- Closes the gear case of a robot's swinging wheel arm, and carries the wheel.
- Datum: arm pivot at the case's inner face; x forward, y up, z outboard.
- Gear case: rim at z 12.5, walls 2 thick, outline of radius 17 about (0, 0) and 22.5 about (−58, 0). Bosses for 2.2 mm screws at (10.5, 0), (−42, ±19.5), (−80.6, 0); screw heads are 1.8 high.
- Axle at (−58, 0) in two sintered bushes 5 x 9 x 5, at z 8 to 13 and 17 to 22.
- Wheel: middle at z 24, tyre and hub's rim from z 16.5 outwards; the hub is hollow to 53 mm as far as z 22.3.
- Gear pins of 2 mm at (−14.5, 0) and (−34.8, 0), ends at z 14.2.
- Module housing: 10.2 mm pivot hole at (0, 0), z 21 to 23.
- A microswitch must be tripped from (15, 1.5), z about 18, near the end of the arm's 25° drop.
- Load 30 N at the wheel. Grease inside, dust outside.

With 30 N at z 24 the outer bush takes 30 x 13.5 / 9 = 45 N and the inner one 15 N. Both bushes sit in this one ABS moulding, so they line up without help from the case. The outer one stands in a 12.7 mm tower that reaches into the hollow hub and brings the bearing within 4.5 mm of the wheel's middle. Six crush ribs grip each bush, so the drafted bores need no reaming.

The plate is 2 mm thick. Screw heads on its face would come within 0.2 mm of the hub's rim, so they are sunk 0.8 mm. Blind holes keep the gear pins in, and small caps thicken their floors.

A tapered lip, 1 mm deep, laps into the case and holds the grease. A hollow 10 mm stub forms the outer pivot, and a 3 mm finger trips the switch.

The part in CadQuery (millimetres):

```python
"""Right arm lid."""

import math
import cadquery as cq

WALL = 2
DRAFT = 0.6
CLEAR = {2: 2.3, 2.2: 2.5, 2.9: 3.2}
BOSS = {2: 4.4, 2.2: 4.6, 2.9: 6}
RIB_TIGHT = 0.09
LEAD_IN = 0.3  # chamfer at the mouth of a seat
WHEEL_TRAIN = [(0.5, 12, 46, 0.3), (0.7, 12, 46, 0.3), (0.8, 12, 46, 0.3)]
GEAR_PIN_D = 2


def span(stage):
    return stage[0] * (stage[1] + stage[2]) / 2


def polar(r, angle, about=(0, 0)):
    return (about[0] + r * math.cos(math.radians(angle)), about[1] + r * math.sin(math.radians(angle)))


WHEEL_GEARS = [(-sum(map(span, WHEEL_TRAIN[:k])), 0) for k in range(4)]  # motor, first gear, second gear, axle
AXLE = WHEEL_GEARS[-1]
ARM_R = (17, 22.5)
ARM_DEPTH = 12.5
ARM_SCREWS, ARM_SCREW_Z = [(10.5, 0), (-42, 19.5), (-42, -19.5), (-80.6, 0)], 13.7
STUB_D = 10
FINGER = (15, 1.5)
AXLE_BUSH, AXLE_BUSH_Z = (5, 9, 5), (8, 17)
HOUSING_Z = (-0.8, 23, 36)


def round_prism(d, z0, z1, draft=DRAFT, true_at=None, at=(0, 0)):
    """A disc drawn from z0 to z1, narrowing by the draft; it has its true size at z0, or at true_at."""
    r = d / 2
    if true_at is not None:
        r += abs(true_at - z0) * math.tan(math.radians(draft))
    return cq.Workplane("XY", origin=(*at, z0)).circle(r).extrude(z1 - z0, taper=draft)


def lead_in(d, mouth, floor, at=(0, 0)):
    """The chamfer at the mouth of a round hole that runs from mouth toward floor."""
    step = mouth + math.copysign(LEAD_IN, floor - mouth)
    return round_prism(d + 2 * LEAD_IN, mouth, step, 45, at=at)


def bush_seat(body, d, mouth, floor, at=(0, 0)):
    """A drafted bore with six straight crush ribs that grip a sintered bush or a small bearing."""
    plane = cq.Workplane("XY", origin=(*at, mouth))
    ring = plane.circle((d + 1) / 2).circle((d - RIB_TIGHT) / 2).extrude(floor - mouth)
    spokes = (
        cq.Workplane("XY", origin=(*at, mouth))
        .polarArray(d / 2, 0, 360, 6)
        .rect(2, 0.9)
        .extrude(floor - mouth)
    )
    return (
        body.cut(round_prism(d + 0.3, mouth, floor, at=at))
        .union(ring.intersect(spokes))
        .cut(lead_in(d - RIB_TIGHT, mouth, floor, at))
    )


def arm_outline(inset=0):
    """The outline round the motor and the axle, at the lid's joint."""
    r0, r1 = ARM_R[0] - inset, ARM_R[1] - inset
    angle = math.degrees(math.acos((r1 - r0) / math.dist((0, 0), AXLE)))
    return (
        cq.Workplane("XY", origin=(0, 0, ARM_DEPTH))
        .moveTo(*polar(r0, -angle))
        .threePointArc((r0, 0), polar(r0, angle))
        .lineTo(*polar(r1, angle, AXLE))
        .threePointArc(polar(r1, 180, AXLE), polar(r1, -angle, AXLE))
        .close()
    )


def screw_discs(d, points, height):
    return cq.Workplane("XY", origin=(0, 0, ARM_DEPTH)).pushPoints(points).circle(d / 2).extrude(height)


top, (bore, seat, length), (inner, outer) = ARM_DEPTH + WALL, AXLE_BUSH, AXLE_BUSH_Z
wall = HOUSING_Z[1] - WALL

lid = (
    arm_outline()
    .extrude(WALL)
    .union(screw_discs(BOSS[2.2] + 1.6, ARM_SCREWS[1:], WALL))
    .union(arm_outline(WALL + 0.15).extrude(-1, taper=17))  # lap joint, tapered to lead in
    .cut(arm_outline(WALL + 1.35).extrude(-1))
    .cut(screw_discs(BOSS[2.2] + 0.5, ARM_SCREWS, -1))
)

lid = (
    lid.union(round_prism(seat + 3.2, ARM_DEPTH, inner, 1, at=AXLE))
    .union(round_prism(seat + 3.7, top, outer + length, 1, at=AXLE))
    .cut(round_prism(bore + 2, inner, outer + length, true_at=outer, at=AXLE))
)
lid = bush_seat(lid, seat, inner, inner + length, AXLE)
lid = bush_seat(lid, seat, outer + length, outer, AXLE)

lid = (
    lid.union(round_prism(STUB_D + 2, top, wall - 0.2, 1))
    .union(round_prism(STUB_D, wall - 0.2, HOUSING_Z[1]))
    .cut(round_prism(STUB_D - 3.4, HOUSING_Z[1], top, 1))
    # trips the lift switch in the last 2 degrees of the drop
    .union(round_prism(3, top, top + 5.4, true_at=top + 3.6, at=FINGER))
)

for gear in WHEEL_GEARS[1:3]:
    lid = (
        lid.union(round_prism(4.4, top, top + 0.8, 0, at=gear))  # caps over the gears' pins
        .cut(round_prism(GEAR_PIN_D + 0.03, ARM_DEPTH, top - 0.25, 0, at=gear))
        .cut(lead_in(GEAR_PIN_D + 0.03, ARM_DEPTH, top, gear))
    )

lid = (
    lid.copyWorkplane(cq.Workplane("XY", origin=(0, 0, top)))
    .pushPoints(ARM_SCREWS)
    .cboreHole(CLEAR[2.2], 4.6, top - ARM_SCREW_Z)
)

result = lid
```
